A flat belt turns 180 degrees round a curve and reverses over a conical roller at each end. The roller's apex lies on the curve's centre.

Distances along the axis from the apex, in mm:
- Belt: made for a half angle of 2.5 degrees; edges at 318 and 718. A bead 6 deep hangs under it from 711 outward and must run free.
- Bearings: bore 17, 16 wide, centred at 284.8 and 751.2; their holders' floors lie 8.5 beyond those centres.
- Sprocket on the driven roller: bore 20, hub from 712.6 to 737.6, key 6 × 6 × 20 centred at 725. Both rollers are to be alike.
- Normal work: 200 N lies on the belt. Jammed, at the drive's peak of 58.5 N m (rated 39): chain pull 2,385 N at 734, belt strands about 5,850 N together.

40 a year.

Surface speed must follow the radius, so the body is a true cone: 27.6 mm diameter at 316 mm, 61.9 mm at 709 mm. It starts 2 mm before the belt and ends 2 mm short of the bead.

At the small end a tube with discs would leave no room for welds. I turn cone and shanks in one piece from bar. In 6061 the body weighs 1.75 kg; in steel it would be 5.1 kg.

The shanks are 20 mm for the sprocket and 17 mm for the bearings. The worst section is the keyway's inner end: a jam bends it with about 143 N m, or 225 MPa; with the torque that makes 235 MPa, against a yield of 276. It holds, but only by a factor of 1.17. That is no load for continuous running, so the belt should be tensioned only as far as it needs.

Aluminium is sensitive to notches, so both roots have 3.5 mm fillets, the most that the sprocket's hub allows. The keyway is milled, the small end has a centre hole for turning, and the surface is left bare.

The model, in FreeCAD:

```python
"""Right cone."""

import math
import FreeCAD as App
import Part
from FreeCAD import Vector

KEYWAY = {20: (6, 3.5, 20), 25: (8, 4, 25)}  # DIN 6885 A by shaft: width, depth, length
RAIL_T = 3
LOOP_W = 505
LEFT_R, RIGHT_R = 900, 770  # outer faces of the curves
BELT_W = 400
SHAFT_D, JOURNAL_D = 20, 17
BEARING_W = 16
CUP_FLOOR = 8
BEARING_FLOAT = 0.5
BEARING_IN = RAIL_T + CUP_FLOOR + BEARING_FLOAT + BEARING_W / 2  # from a rail's outer face
CONE_ANGLE = 2.5  # half angle; the apex lies on the curve's centre
CONE_ROOT_R = {LEFT_R: 1.5, RIGHT_R: 3.5}  # fillets at the cones' shanks, as large as the sprocket's hub allows
BELT_EDGE = {LEFT_R: LEFT_R - 44, RIGHT_R: RIGHT_R - 52}  # outer radii of the curved belts
BEAD_W = 7
CHAIN_IN = 36
KEY_IN = 9  # from the teeth to the middle of the key
X = Vector(1, 0, 0)
Z = Vector(0, 0, 1)


def cos(degrees):
    return math.cos(math.radians(degrees))


def tan(degrees):
    return math.tan(math.radians(degrees))


def half_section(*points):
    """A face through (radius, z) points, to be revolved about Z."""
    corners = [Vector(r, 0, z) for r, z in points]
    return Part.Face(Part.makePolygon(corners + corners[:1]))


def keyway_section(z, shaft_d):
    """The floor of a DIN 6885 A keyway on the +X side of a shaft along Z."""
    width, depth, length = KEYWAY[shaft_d]
    x, r = shaft_d / 2 - depth, width / 2
    low, high = z - length / 2, z + length / 2
    a, b = Vector(x, r, low + r), Vector(x, r, high - r)
    c, d = Vector(x, -r, high - r), Vector(x, -r, low + r)
    return Part.Face(Part.Wire([
        Part.LineSegment(a, b).toShape(),
        Part.Arc(b, Vector(x, 0, high), c).toShape(),
        Part.LineSegment(c, d).toShape(),
        Part.Arc(d, Vector(x, 0, low), a).toShape(),
    ]))


def cone_ends(radius):
    """Distances from the apex to the middles of a cone's two bearings."""
    return [r / cos(CONE_ANGLE) for r in (radius - LOOP_W + BEARING_IN, radius - BEARING_IN)]


def cone_sprocket(radius):
    """From the apex to the sprocket: both curves have their drive on the side away from the operator."""
    return radius - CHAIN_IN if radius == RIGHT_R else radius - LOOP_W + CHAIN_IN


def journal(middle, way):
    """Outline of a shaft's end from the shoulder outward: an m5 seat for a 2203 bearing."""
    r, shoulder, end = (JOURNAL_D + 0.01) / 2, middle - way * BEARING_W / 2, middle + way * BEARING_W / 2
    return [(SHAFT_D / 2, shoulder), (r, shoulder), (r, end - way), (r - 1, end), (0, end)]


def cone_shoulders(radius):
    """Distances from the apex to a cone's small and large end."""
    return BELT_EDGE[radius] - BELT_W - 2, BELT_EDGE[radius] - BEAD_W - 2


def cone_outline(radius):
    near, far = cone_ends(radius)
    small, large = cone_shoulders(radius)
    body = [(SHAFT_D / 2, small), (small * tan(CONE_ANGLE), small), (large * tan(CONE_ANGLE), large), (SHAFT_D / 2, large)]
    return journal(near, -1)[::-1] + body + journal(far, 1)


def cone_key(radius):
    return cone_sprocket(radius) + (-KEY_IN if radius == RIGHT_R else KEY_IN)


def shoulder_roots(shaft, z):
    """The edges where a shaft's thin ends leave its core."""
    return [e for e in shaft.Edges if isinstance(e.Curve, Part.Circle)
            and abs(2 * e.Curve.Radius - SHAFT_D) < 0.01 and abs(abs(e.Curve.Center.z) - z) < 0.01]


radius = RIGHT_R

pulley = half_section(*cone_outline(radius)).revolve(Vector(0, 0, 0), Z, 360)
pulley = pulley.makeFillet(CONE_ROOT_R[radius], [root for z in cone_shoulders(radius) for root in shoulder_roots(pulley, z)])
pulley = pulley.cut(keyway_section(cone_key(radius), SHAFT_D).extrude(X * 5))
pulley = pulley.cut(Part.makeCone(3 * tan(30), 0, 3, Vector(0, 0, cone_outline(radius)[0][1])))  # centre hole

result = pulley
Part.show(result)
```
